Dusty air at up to 4,500 Pa below atmosphere passes from a floating brush head up into a lift-out dust container, and this part seals the gap between them. The head's throat is 59.5 × 17 mm outside, with corners of about 4 mm radius; from its top edge, the container's flat underside is 9.5 mm up, with an opening of 54 × 11.5 over the throat, and a fixed wall stands 6.9 mm behind the throat. On carpet the throat tilts 6.5 degrees about an axis 60 mm ahead of its middle and 25 mm below its top edge, rising 6.7 mm at its middle. The container is set down and lifted by hand, and must seal without fastening; 100,000 pieces a year.

The gap closes by most of its height when the head rises, so a plain sleeve or foam ring would hold the brush down. I use a thin sleeve with one outward fold, pressed in EPDM, which stays flexible and takes a lasting squeeze well.

The wall is 1.3 mm thick where it is straight, and 0.9 mm in the slanting flanks of the fold. A collar is glued round the outside of the throat over 2.6 mm, as it is made to the throat's own size and has no stretch to hold by, and the upper lip stands 1.5 mm above the container's underside, so the container's own seating squeezes it tight. The fold reaches 4.3 mm beyond the sleeve, which leaves 1.3 mm to the wall behind.

One fold also keeps the mould simple. The rubber must stretch by 27 mm on a girth of 146, or 18 %, to strip off its core, and EPDM allows that. At full lift the gap closes to about 2 mm at its rear edge and 3.8 mm at its front edge, both less than the 5 mm that the fold's two flanks, pressed flat, and the straight rubber above and below them take up, so the rubber has to roll down outside the throat all round, and furthest at the rear. That is to be tested.

The model, in CadQuery:

```python
"""Bellows. Collar, one fold, and the lip that the container rests on.

z counts from the floor that the robot stands on: the throat's top edge is at THROAT_Z, the container's underside at TONGUE_Z. The rear is +y.
"""

from math import atan2, degrees
import cadquery as cq

WALL = 2
THROAT_X, THROAT_Y, THROAT_Z = 28, (-8.5, 5), 43.5
TONGUE_Z = 53

BELLOWS_FOLD, BELLOWS_WALL, BELLOWS_SQUEEZE = 4.3, 1.3, 1.5  # at its free height; the fold gives at about 1 N/mm, so that the head floats


def bellows_plan(out, z):
    """out is measured from the throat's outside."""
    out += WALL - 0.25
    sketch = (
        cq.Sketch()
        .rect(2 * (THROAT_X + out), THROAT_Y[1] - THROAT_Y[0] + 2 * out)
        .vertices()
        .fillet(2.3 + out)
    )
    return cq.Workplane("XY", origin=(0, sum(THROAT_Y) / 2, z)).placeSketch(sketch)


fold, rise, top = (THROAT_Z + TONGUE_Z) / 2, 4, TONGUE_Z + BELLOWS_SQUEEZE
bottom = THROAT_Z - 2.6


def body(out):
    collar = bellows_plan(out, bottom).extrude(top - bottom)
    upper = bellows_plan(out + BELLOWS_FOLD, fold).extrude(
        rise, taper=degrees(atan2(BELLOWS_FOLD, rise)) + 1
    )
    lower = upper.mirror("XY", (0, 0, fold))
    return collar.union(upper).union(lower)


result = body(BELLOWS_WALL).cut(body(0))
```
